This end shield carries a servo motor on its machine and holds the front bearing and shaft seal. Datum: mounting face z = 0 on the shaft axis, + toward the machine.

- Machine: flange 110 mm square; pilot 95 h7, 5 mm high; four 9 mm holes on a 130 mm circle, at 45°.
- Housing: front face at z = −12, bore 99 H7, 6 mm deep; O-ring 96 × 1.5.
- Four M5 socket-head tie screws at radius 56 mm, 30° and every 90°; heads 8.5 × 5 mm, sunk below the mounting face.
- Seal 40 mm outside, z = −4.5 to +2.5.
- Bearing 47 mm outside, z = −8 to −22, held behind by a 47 × 1.75 circlip (groove 49.5 × 1.85).
- Shaft 20 mm; its own circlip, 27 mm across, lies at z = −8 to −6.8 and goes on from the machine's side, before the seal.
- Windings fill radii 31 to 46.3 mm behind z = −16; the rotor starts at z = −31.
- Bearing load 851 N across, 250 N along with preload; torque 12 N m.
- Dust and hose water; 10,000 a year.

The machine and housing need a thick square rim, while the bearing needs only a slim hub. I cast the shield in A356 in a gravity die, because a riser can feed the 12 mm rim sound. Pilot, spigot, seal bore and bearing seat are then turned.

The hub is 56 mm across at its end and reaches to z = −28, inside the windings' 31 mm radius. That leaves 4.5 mm of wall round the bearing. A 4 mm web joins hub to rim, stiffened by eight 4 mm ribs that end at z = −13, 3 mm short of the windings. Eight pads between the two bores stop the seal on one side and help stop the bearing on the other.

The spigot is 98.96 mm and 5 mm long. Its groove leaves the 1.5 mm O-ring 1.2 mm, a squeeze of one fifth. Counterbores 6 mm deep put the tie-screw heads 1 mm below the mounting face. Inside faces have 3.5° of draft, the deep hub 2.2°.

CAD program (build123d, mm):

```python
"""Front shield."""

import math
from build123d import *

FLANGE, FLANGE_T, FLANGE_CORNER = 110, 12, 6
PILOT_D, PILOT_H, PILOT_FIT = 95, 5, 0.02  # 95 h7, centres the motor in the machine
BOLT_CIRCLE, BOLT_HOLE = 130, 9  # for four M8 bolts
HOUSING_FRONT = -FLANGE_T
STOCK = 0.5  # by which the square flange and the round middle overlap
SHIELD_STOCK, SHIELD_FILLET = 1, 1.5  # left on cast faces that are machined; radius of the larger cast fillets
DRAFT, CORE_DRAFT, DEEP_DRAFT = 1.5, 3.5, 2.2
FILLET = 0.8
LEAD_IN = 0.5
SLIP = 0.04  # play of a spigot in its register
CLEARANCE = {3: 3.4, 4: 4.5, 5: 5.5}
GROOVE_W = 2.1
GROOVE_DEEP = 1.2
REGISTER_D = 99
SPIGOT_L = 5
SPIGOT_BORE, SPIGOT_GROOVE = 93, 1.4
TIE_R, TIE_ANGLE, TIE_D = 56, 30, 5
TIE_SINK_D, TIE_SINK = 9.5, 6
RECESS_D, RECESS_FLOOR = 84, -3
BOSS_D, BOSS_FACE = 59, 4.5
SEAL_D, SEAL_W, SEAL_SEAT, SEAL_LEAD = 40, 7, -4.5, 1.2  # DIN 3760 A 20 x 40 x 7
FRONT_BEARING = (20, 47, 14, 28.6)  # 6204: bore, outside, width, inner ring
FRONT_BEARING_AT = -8
FRONT_BEARING_END = FRONT_BEARING_AT - FRONT_BEARING[2]
FRONT_THROAT, FRONT_RELIEF, FRONT_NECK = 34, 41, -3
SHOULDER_PADS = 8
FRONT_HUB_D, FRONT_HUB_END, FRONT_WEB = 56, -28, -7
FRONT_RIBS, RIB_W, FRONT_RIB_END = 8, 4, -13
BORE_CLIP_GROOVE = 49.5
BORE_CLIP_SLOT = 1.85


def tan(degrees):
    return math.tan(math.radians(degrees))


def polar(radius, angle):
    return radius * math.cos(math.radians(angle)), radius * math.sin(math.radians(angle))


def rounding(before, corner, after):
    """Start, middle and end of the arc at a corner (x, y, radius)."""
    at, radius = Vector(corner[:2]), corner[2]
    u, v = (Vector(before[:2]) - at).normalized(), (Vector(after[:2]) - at).normalized()
    half = math.radians(u.get_angle(v)) / 2
    return [at + u * radius / math.tan(half), at + (u + v).normalized() * radius * (1 / math.sin(half) - 1), at + v * radius / math.tan(half)]


def outline(*corners):
    """A face through corners (x, y) or (x, y, radius)."""
    bends = [rounding(corners[k - 1], c, corners[(k + 1) % len(corners)]) if len(c) == 3 else [Vector(c)] for k, c in enumerate(corners)]
    edges = []
    for bend, following in zip(bends, bends[1:] + bends[:1]):
        if len(bend) == 3:
            edges.append(Edge.make_three_point_arc(*bend))
        if (following[0] - bend[-1]).length > 1e-6:
            edges.append(Edge.make_line(bend[-1], following[0]))
    face = Face(Wire(edges))
    return face if face.normal_at().Z > 0 else -face


def section(*corners):
    """A half section through corners (r, z), to be revolved about z."""
    return Plane.XZ * outline(*corners)


def band(d0, d1, z0, z1):
    return section((d0 / 2, z0), (d1 / 2, z0), (d1 / 2, z1), (d0 / 2, z1))


TIES = [polar(TIE_R, TIE_ANGLE + 90 * k) for k in range(4)]
BOLTS = [polar(BOLT_CIRCLE / 2, 45 + 90 * k) for k in range(4)]


def spigot(register, face, way):
    """Corners of a turned spigot with its O-ring groove, from the root to the tip; way is 1 or -1 along z."""
    outside, floor = (register - SLIP) / 2, register / 2 - GROOVE_DEEP
    steps = [(outside, 0), (outside, SPIGOT_GROOVE), (floor, SPIGOT_GROOVE), (floor, SPIGOT_GROOVE + GROOVE_W), (outside, SPIGOT_GROOVE + GROOVE_W),
             (outside, SPIGOT_L - LEAD_IN), (outside - LEAD_IN, SPIGOT_L)]
    return [(r, face + way * z) for r, z in steps]


def outside_cut(corners):
    """All that lies outside a turned contour, which begins on a face."""
    return section((FLANGE, corners[0][1]), *corners, (FLANGE, corners[-1][1]))


def inside_cut(corners):
    return section((0, corners[0][1]), *corners, (0, corners[-1][1]))


PILOT_R = (PILOT_D - PILOT_FIT) / 2
PILOT = [(PILOT_R, 0), (PILOT_R, PILOT_H - LEAD_IN), (PILOT_R - LEAD_IN, PILOT_H)]
SEAL_BORE = [(SEAL_D / 2 + SEAL_LEAD, BOSS_FACE), (SEAL_D / 2, SEAL_SEAT + SEAL_W), (SEAL_D / 2, SEAL_SEAT)]
FRONT_SEAT = [(FRONT_BEARING[1] / 2 + LEAD_IN, FRONT_HUB_END), (FRONT_BEARING[1] / 2, FRONT_HUB_END + LEAD_IN), (FRONT_BEARING[1] / 2, FRONT_BEARING_AT),
              (FRONT_RELIEF / 2, FRONT_BEARING_AT), (FRONT_RELIEF / 2 - 1, FRONT_BEARING_AT + 1)]
FRONT_PARTING = SHIELD_STOCK


def rib(hub, web, end, wide):
    """A rib from a shield's bearing hub to its spigot, with draft and a rounded root and crest."""
    root, buried = wide / 2, web + math.copysign(1, web - end)
    half = [(root + 2, buried), (root + 2, web), (root, web, SHIELD_FILLET), (root - abs(end - web) * tan(CORE_DRAFT), end, FILLET)]
    profile = Plane.YZ.offset(hub / 2 - 1) * outline(*half, *[(-y, *rest) for y, *rest in half[::-1]])
    return Solid.extrude(profile, Vector((SPIGOT_BORE - hub) / 2 + 1.5, 0, 0))


def front_casting():
    """The front shield as it leaves the die."""
    lean, deep, stock = tan(CORE_DRAFT), tan(DEEP_DRAFT), SHIELD_STOCK
    back, tip, rim, root = HOUSING_FRONT - stock, HOUSING_FRONT - SPIGOT_L, REGISTER_D / 2 + 3.5, stock + (SPIGOT_L - stock) * lean
    seal, seat, shoulder = SEAL_D / 2 - stock, FRONT_BEARING[1] / 2 - stock, FRONT_BEARING_AT - stock
    middle = section(
        (seal - SEAL_W * lean, FRONT_NECK), (seal, BOSS_FACE),
        (BOSS_D / 2, BOSS_FACE, FILLET), (BOSS_D / 2 + (BOSS_FACE - RECESS_FLOOR) * lean, RECESS_FLOOR, SHIELD_FILLET),
        (RECESS_D / 2 - (PILOT_H - RECESS_FLOOR) * lean, RECESS_FLOOR, SHIELD_FILLET), (RECESS_D / 2, PILOT_H, 0.5),
        (PILOT_D / 2 + stock, PILOT_H), (PILOT_D / 2 + root, FRONT_PARTING, SHIELD_FILLET), (rim, FRONT_PARTING), (rim, back),
        (REGISTER_D / 2 + root, back, SHIELD_FILLET), (REGISTER_D / 2 + stock, tip), (SPIGOT_BORE / 2, tip, 0.5),
        (SPIGOT_BORE / 2 - (FRONT_WEB - tip) * lean, FRONT_WEB, SHIELD_FILLET), (FRONT_HUB_D / 2 + (FRONT_WEB - FRONT_HUB_END) * deep, FRONT_WEB, SHIELD_FILLET),
        (FRONT_HUB_D / 2, FRONT_HUB_END, FILLET), (seat, FRONT_HUB_END), (seat - (FRONT_NECK - FRONT_HUB_END) * deep, FRONT_NECK, FILLET))
    with BuildPart() as casting:
        with BuildSketch(Plane.XY.offset(FRONT_PARTING)):
            RectangleRounded(FLANGE, FLANGE, FLANGE_CORNER)
        extrude(amount=back - FRONT_PARTING, taper=DRAFT)
        Cylinder(rim - STOCK, 4 * FLANGE_T, mode=Mode.SUBTRACT)
        revolve(middle, Axis.Z)
        with PolarLocations(0, FRONT_RIBS):
            add(rib(FRONT_HUB_D, FRONT_WEB, FRONT_RIB_END, RIB_W))
        with BuildSketch(Plane.XY.offset(FRONT_NECK)):  # pads that stop the seal on one side and the bearing on the other
            with PolarLocations(FRONT_THROAT / 2, SHOULDER_PADS):
                RectangleRounded((FRONT_HUB_D - FRONT_THROAT) / 2 - 2, RIB_W, 1, align=(Align.MIN, Align.CENTER))
        extrude(amount=shoulder - FRONT_NECK, taper=CORE_DRAFT)
    return casting.part


with BuildPart() as shield:
    add(front_casting())
    revolve(outside_cut(PILOT), Axis.Z, mode=Mode.SUBTRACT)
    revolve(inside_cut(SEAL_BORE), Axis.Z, mode=Mode.SUBTRACT)
    revolve(outside_cut(spigot(REGISTER_D, HOUSING_FRONT, -1)), Axis.Z, mode=Mode.SUBTRACT)
    revolve(inside_cut(FRONT_SEAT), Axis.Z, mode=Mode.SUBTRACT)
    revolve(band(0, BORE_CLIP_GROOVE, FRONT_BEARING_END, FRONT_BEARING_END - BORE_CLIP_SLOT), Axis.Z, mode=Mode.SUBTRACT)
    with Locations(*BOLTS):
        CounterSinkHole(BOLT_HOLE / 2, BOLT_HOLE / 2 + LEAD_IN, counter_sink_angle=90)
    with Locations(*TIES):
        CounterBoreHole(CLEARANCE[TIE_D] / 2, TIE_SINK_D / 2, TIE_SINK)

result = shield.part
```
